The front cross-piece of an orchard vehicle's welded chassis closes the frame between two corner members, 40 mm wide and 80 mm high, which run back at 45° from front-face corners 220 mm each side of the centre line. Each corner member has an 11 mm hole in its outer wall, 12 mm from the joint and 13 mm below the top. Two neck tubes, 40 mm wide and 80 mm high, butt against its rear face at 143 mm each side, and above them two 40 mm square props stand on its top, centred 20 mm behind the front face; on a bump each prop pulls up with 14 kN. It lives in mud and fertilizer for ten years, and 40 are needed a year.

The pull of the props decides the section. Each acts about 69 mm inside the mitred joint, so the bending is 14 kN × 0.069 m = 0.97 kN m. A 40 × 80 × 3 mm hollow section standing on edge has about 13.1 cm³, which gives 74 MPa. S355 carries that easily, and the section matches the corner members, so the joints close all round.

It is sawn from stock, with both ends cut at 22.5°, half of the 45° turn. The front face is 440 mm long and the rear face about 407 mm.

Hot-dip galvanizing protects the inside too, but a closed tube must let air out and zinc in. Two 11 mm holes go through the rear wall, 22 mm from its ends, where they face into the chassis and away from thrown mud. At half height they alone would leave air above them and zinc below, but the mitred ends stay open into the corner members. With the chassis hung nose up, air leaves by the holes high in those members' outer walls, and zinc runs off back through them.

CAD program (build123d, mm):

```python
"""Nose member, the chassis's front cross-piece. The origin is the middle of the mitre at its right end; z runs to the vehicle's left, x to the front and y down."""

from functools import cache
from math import cos, radians, sin, tan
from build123d import *

X = Vector(1, 0, 0)


def sind(a): return sin(radians(a))


def cosd(a): return cos(radians(a))


def tand(a): return tan(radians(a))


RHS_40_80 = (40, 80, 3, 6)
EDGE_BREAK = 0.3
VENT_D = 11  # vents and drains for the zinc bath
NOSE_X = 220
MITRE = 22.5


def rods(starts, way, d, length, mode=Mode.ADD):
    with Locations(*[Plane(Vector(p), z_dir=way) for p in starts]):
        Cylinder(d / 2, length, align=(Align.CENTER, Align.CENTER, Align.MIN), mode=mode)


def holes(starts, way, d, depth):
    rods(starts, way, d, depth, Mode.SUBTRACT)


def tube(section, length, start=0, end=0, vents=False, bare=False):
    """A length of hollow section or pipe along Z, its depth along X, sawn at the angles start and end; if an end stays bare, its square cuts are broken inside and out."""
    deep = section[0]
    with BuildSketch(Plane.XY.offset(-2 * deep)) as stock:
        if len(section) == 2:
            Circle(deep / 2)
            Circle(deep / 2 - section[1], mode=Mode.SUBTRACT)
        else:
            _, wide, wall, r = section
            RectangleRounded(deep, wide, r)
            RectangleRounded(deep - 2 * wall, wide - 2 * wall, r - wall, mode=Mode.SUBTRACT)
    extrude(stock.sketch, length + 4 * deep)
    split(bisect_by=Plane((0, 0, 0), z_dir=(-sind(start), 0, cosd(start))))
    split(bisect_by=Plane((0, 0, length), z_dir=(sind(end), 0, -cosd(end))))
    if bare:
        chamfer(faces().filter_by(Axis.Z).edges(), EDGE_BREAK)
    if vents:
        holes([(0, 0, z) for z in (22 - tand(start) * deep / 2, length - 22 - tand(end) * deep / 2)], -X, VENT_D, deep)


CORNER_IN = 20 * tand(MITRE)  # the mitres' points on the tubes' centre lines


@cache
def make_nose_member():
    with BuildPart() as part:
        tube(RHS_40_80, 2 * (NOSE_X - CORNER_IN), -MITRE, MITRE, vents=True)
    return part.part


result = make_nose_member()
```
